Between two strokes of a circuit breaker's charging lever, a half-charged spring tries to turn the camshaft back with up to 12 N m; this wheel and a sprung pawl must hold it. The wheel turns with a shaft of 15.94 mm with flats 12.94 mm apart, in a space 3.8 mm long between the end of a fixed bronze bush, 22 mm across, and a driving wheel with teeth every 12°, one of them on a flat's normal; 600 N presses the three together. The pawl pivots 38 mm from the shaft's axis and its nose reaches in to 25 mm, each lever stroke gains 48° with 4° to spare, and we need 20,000 wheels a year that last 8,000 chargings without new grease.

The wheel has to catch the shaft at the end of every 48° stroke, in step with the driving wheel. I give it 30 teeth, 12° apart, with one tooth face on a flat's normal. A stroke then gains exactly four teeth, and the 4° to spare lets the pawl drop in.

Each tooth has a radial face from 25 to 28 mm radius and a long sloping back, so the pawl holds one way and rides over the other. At 26.5 mm radius, 12 N m makes 450 N; on the 2.2 mm of flat face above the root's fillet, 3.8 mm wide, that is about 54 MPa.

The profile is the same through its thickness, so it is blanked from 4 mm plate of 16MnCr5, then case-hardened against wear. Grinding to 3.8 mm follows, since one side rubs on the bush under 600 N. The bore has 0.12 mm of play on the shaft, as hardening may move it.

The model, in build123d:

```python
"""Holding ratchet."""

from math import acos, atan2, cos, degrees, dist, radians, sin
from build123d import *

def polar(start, length, angle):
    return (start[0] + length * cos(radians(angle)), start[1] + length * sin(radians(angle)))


def heading(start, end):
    return degrees(atan2(end[1] - start[1], end[0] - start[0]))


PLAY = 0.06  # the shaft is this much under its nominal size, and the hole this much over
CAMSHAFT_D = 16
CAMSHAFT_FLATS = 13
RATCHET_T = 3.8
TEETH = 30
TOOTH_ROOT = 25
TOOTH_TIP = 28
TOOTH = 360 / TEETH


def level(z=0, way=1):
    return Plane(origin=(0, 0, z), x_dir=(1, 0, 0), z_dir=(0, 0, way))


def outline(plane, *corners):
    """A taut line, anticlockwise, round corners (u, v) and circles (u, v, radius); a negative radius is hollow."""
    up = round(sum(plane.y_dir))
    eyes = [((c[0], up * c[1]), c[2] if len(c) > 2 else 0) for c in corners][::up]
    pairs = list(zip(eyes, eyes[1:] + eyes[:1]))
    normals = [heading(a, b) - degrees(acos((ra - rb) / dist(a, b))) for (a, ra), (b, rb) in pairs]
    with BuildSketch(plane) as sketch:
        with BuildLine():
            for ((a, ra), (b, rb)), normal, following in zip(pairs, normals, normals[1:] + normals[:1]):
                Line(polar(a, ra, normal), polar(b, rb, normal))
                if rb:
                    bend = (following - normal) % 360 if rb > 0 else -((normal - following) % 360)
                    ThreePointArc(polar(b, rb, normal), polar(b, rb, normal + bend / 2), polar(b, rb, following))
        make_face()
    return sketch.sketch


def eased(sketch, r, *working):
    """The sketch with its sharp corners rounded for the die, but for the working ones."""
    edges = sketch.face().outer_wire().order_edges()
    sharp = [b @ 0 for a, b in zip(edges[-1:] + edges[:-1], edges) if (a % 1).get_angle(b % 0) > 1]
    return sketch.face().fillet_2d(r, [sketch.vertices().sort_by_distance(at)[0] for at in sharp if all((at - keep).length > 0.1 for keep in working)])


def two_flats(plane, d, flats):
    with BuildSketch(plane) as sketch:
        Circle(d / 2)
        Rectangle(flats, d, mode=Mode.INTERSECT)
    return sketch.sketch


def hardened_seat(d, flats):
    """A hole with two flats, wider by what the quench may move it."""
    return two_flats(level(), d + PLAY, flats + PLAY)


missing = ()

corners = []
for k in range(TEETH):
    corners += [polar((0, 0), r, k * TOOTH) for r in (TOOTH_ROOT, TOOTH_TIP)[: 1 if k in missing else 2]]
with BuildPart() as ratchet:
    extrude(eased(outline(level(), *corners), 0.5, *[polar((0, 0), TOOTH_TIP, k * TOOTH) for k in range(TEETH)]), RATCHET_T)
    extrude(hardened_seat(CAMSHAFT_D, CAMSHAFT_FLATS), RATCHET_T, mode=Mode.SUBTRACT)

result = ratchet.part
```
